Design the wheel centre that joins a bought rubber tyre to a robot's drive hub. The datum is the hub's end face, on the axle, with outward positive.

- Hub: a hexagon, 12 across flats, runs 7 back from the datum to an 18 mm barrel. Its end has an M4 thread.
- Tyre: foam-filled, 126 x 62. Its beads sit on a 56 mm diameter, between flanges 52 apart and up to 62 in diameter.
- The tyre's mid-plane lies at +4.5.
- Screw heads on the robot's wall begin at -28.8.
- Load: 17 N down, 14 N sideways at the ground, and 1.2 N m at stall.
- The wheel must come off with one screw.
- Four in total, and no money for a mould.

With four pieces and no mould, I print the rim from PA12 powder. It is tough enough for a wheel, and the powder holds up the dished web while the rim stands on its inner flange.

The barrel is 56 wide with a 2 mm wall and two 2 mm flanges, and the tyre is glued to its bead seats. Its inner end comes to -23.5, clear of the screw heads.

The hexagon socket is 12.4 across flats and 6 deep, with a lead-in. As the hub's hexagon is 7 long, the 4 mm web seats on the hub's end and the M4 screw clamps it there. Torque goes through the flats, not the screw.

The web is a shallow cone from the 20 mm boss to the barrel. Six 2 mm ribs behind it stiffen it against the side force of turning. Between the ribs are six 9 mm holes.

The part in CadQuery (millimetres):

```python
"""Rim. The axle is z, outward positive. z = 0 is the tyre's mid-plane, so the hub's end face, the brief's datum, lies at z = -4.5."""

import cadquery as cq

TRACK = 378
BEAD_D = 56
RIM_W, RIM_FLANGE_D, RIM_FLANGE_T, RIM_WALL = 56, 62, 2, 2
RIM_WEB, RIM_BOSS_D, RIM_RIBS, RIM_RIB_T = 4, 20, 6, 2
RIM_WINDOW_D, RIM_WINDOW_CIRCLE = 9, 36
HUB_X = 154.5
HUB_L = 30
HEX = 12
SOCKET, SOCKET_DEPTH = HEX + 0.4, 6
RIM_SEAT = HUB_X + HUB_L - TRACK / 2

half, seat, bore = RIM_W / 2, BEAD_D / 2, BEAD_D / 2 - RIM_WALL
mouth, face = RIM_SEAT - SOCKET_DEPTH, RIM_SEAT + RIM_WEB

rim = (
    cq.Workplane("XZ")
    .polyline([
        (bore + 1, -half), (RIM_FLANGE_D / 2, -half), (RIM_FLANGE_D / 2, RIM_FLANGE_T - half), (seat, RIM_FLANGE_T - half),
        (seat, half - RIM_FLANGE_T), (RIM_FLANGE_D / 2, half - RIM_FLANGE_T), (RIM_FLANGE_D / 2, half), (bore + 1, half), (bore, half - 1),
        (bore, face + 12), (RIM_BOSS_D / 2, face), (0, face), (0, mouth), (RIM_BOSS_D / 2, mouth), (RIM_BOSS_D / 2, face - 3),
        (bore, face + 9), (bore, 1 - half),
    ])
    .close()
    .revolve(360, (0, 0, 0), (0, 1, 0))
)

rib = (
    cq.Workplane("XZ")
    .polyline([
        (RIM_BOSS_D / 2 - 1, mouth), (RIM_BOSS_D / 2 + 2, mouth), (bore - 2, 3 - half), (bore + 0.5, 3 - half), (bore + 0.5, face + 10),
        (RIM_BOSS_D / 2 - 1, face - 2),
    ])
    .close()
    .extrude(RIM_RIB_T / 2, both=True)
)
for k in range(RIM_RIBS):
    rim = rim.union(rib.rotate((0, 0, 0), (0, 0, 1), k * 360 / RIM_RIBS))

windows = (
    cq.Workplane("XY", origin=(0, 0, -half))
    .polarArray(RIM_WINDOW_CIRCLE / 2, 180 / RIM_RIBS, 360, RIM_RIBS)
    .circle(RIM_WINDOW_D / 2)
    .extrude(RIM_W)
)
socket = (
    cq.Workplane("XY", origin=(0, 0, mouth))
    .polygon(6, SOCKET, circumscribed=True)
    .extrude(SOCKET_DEPTH)
    .rotate((0, 0, 0), (0, 0, 1), 30)
)
lead_in = cq.Workplane(obj=cq.Solid.makeCone(SOCKET / 2 + 1.2, SOCKET / 2 - 0.3, 1.5, pnt=cq.Vector(0, 0, mouth)))
screw_hole = cq.Workplane("XY", origin=(0, 0, -half)).circle(4.5 / 2).extrude(RIM_W)

result = rim.cut(windows).cut(socket).cut(lead_in).cut(screw_hole)
```
